A gloved hand holds a vibrating tamper by this grip and pulls with up to 250 N across it, in rain, mud and oil mist. It surrounds a steel core that starts at a clamp's face: hexagonal, 22 mm across flats, to 45 mm from the face, tapering to 20 mm round at 51 mm, and ending at 170 mm, with two grooves of 17 mm diameter at 135 to 141 and 151 to 157 mm. A spanner needs the first 9 mm of the hexagon free, the hand must not slide against the clamp, and 400 grips are needed a year.

Oil mist rules out natural rubber, so the grip is nitrile, moulded straight onto the core. The rubber fills the grooves and grips the hexagon, so it can't pull off or turn and needs no separate fastening.

It starts 9 mm from the clamp's face and leaves the spanner its room. A collar 66 mm across, 40 to 44 mm from the face, keeps the hand away from the clamp. Behind it a cone leads down to the hand's part, which swells gently between 31 and 37 mm over about 130 mm, enough for a broad glove.

The rubber there is 5.5 to 8.5 mm thick over the 20 mm core. It runs 31 mm past the core's end and closes in a rounded tip, so no steel edge meets the hand. The shape is round, so a two-part mould can open across the axis.

CAD program (FreeCAD, mm):

```python
"""Side grip."""

import math

import FreeCAD as App
import Part
from FreeCAD import Vector

CORE_D, CORE_L = 20, 170
CORE_AF, CORE_HEX_L = 22, 45  # the hexagon takes a spanner where it is bare, and keys the rubber against turning
CORE_KEYS = [(17, 135, 141), (17, 151, 157)]  # keys for the rubber
CORE_OUTSIDE = [(0, 0), (CORE_AF + 4, 0), (CORE_AF + 4, CORE_HEX_L), (CORE_D, CORE_HEX_L + 6), (CORE_D, CORE_L, 1), (0, CORE_L)]
SIDE_COLLAR = [(0, 9), (44, 9, 2), (44, 38), (66, 40, 1), (66, 44), (31, 65)]
SIDE_SWELL = [(31, 65), (36, 113), (34, 150), (37, 181), (28, 196), (0, 201)]


def chamfered(rows):
    """The rows as plain points, each chamfer as two."""
    points = []
    for k, (d, z, *size) in enumerate(rows):
        for near in (rows[k - 1], rows[(k + 1) % len(rows)]) if size else ():
            way = Vector((near[0] - d) / 2, 0, near[1] - z).normalize() * size[0]
            points.append((d + 2 * way.x, z + way.z))
        points += [] if size else [(d, z)]
    return points


def make_side_core():
    outside = [Vector(d / 2, 0, z) for d, z in chamfered(CORE_OUTSIDE)]
    profile = Part.Face(Part.makePolygon(outside + outside[:1]))
    core = profile.revolve(Vector(0, 0, 0), Vector(0, 0, 1), 360)

    corner_r = CORE_AF / 2 / math.cos(math.radians(30))
    corners = [
        Vector(corner_r * math.cos(math.radians(60 * k)), corner_r * math.sin(math.radians(60 * k)), 0)
        for k in range(6)
    ]
    hexagon = Part.Face(Part.makePolygon(corners + corners[:1])).extrude(Vector(0, 0, CORE_L))
    core = core.common(hexagon)
    for d, start, end in CORE_KEYS:
        base = Vector(0, 0, start)
        groove = Part.makeCylinder(CORE_AF, end - start, base).cut(Part.makeCylinder(d / 2, end - start, base))
        core = core.cut(groove)
    return core


collar = [Vector(d / 2, 0, z) for d, z in chamfered(SIDE_COLLAR)]
swell = [Vector(d / 2, 0, z) for d, z in SIDE_SWELL]
curve = Part.BSplineCurve()
curve.interpolate(Points=swell, InitialTangent=Vector(0, 0, 1), FinalTangent=Vector(-1, 0, 0))
outline = Part.Wire(
    Part.makePolygon(collar).Edges + [curve.toShape(), Part.LineSegment(swell[-1], collar[0]).toShape()]
)
grip = Part.Face(outline).revolve(Vector(0, 0, 0), Vector(0, 0, 1), 360)
grip = grip.cut(make_side_core()).removeSplitter()

result = grip
Part.show(result)
```
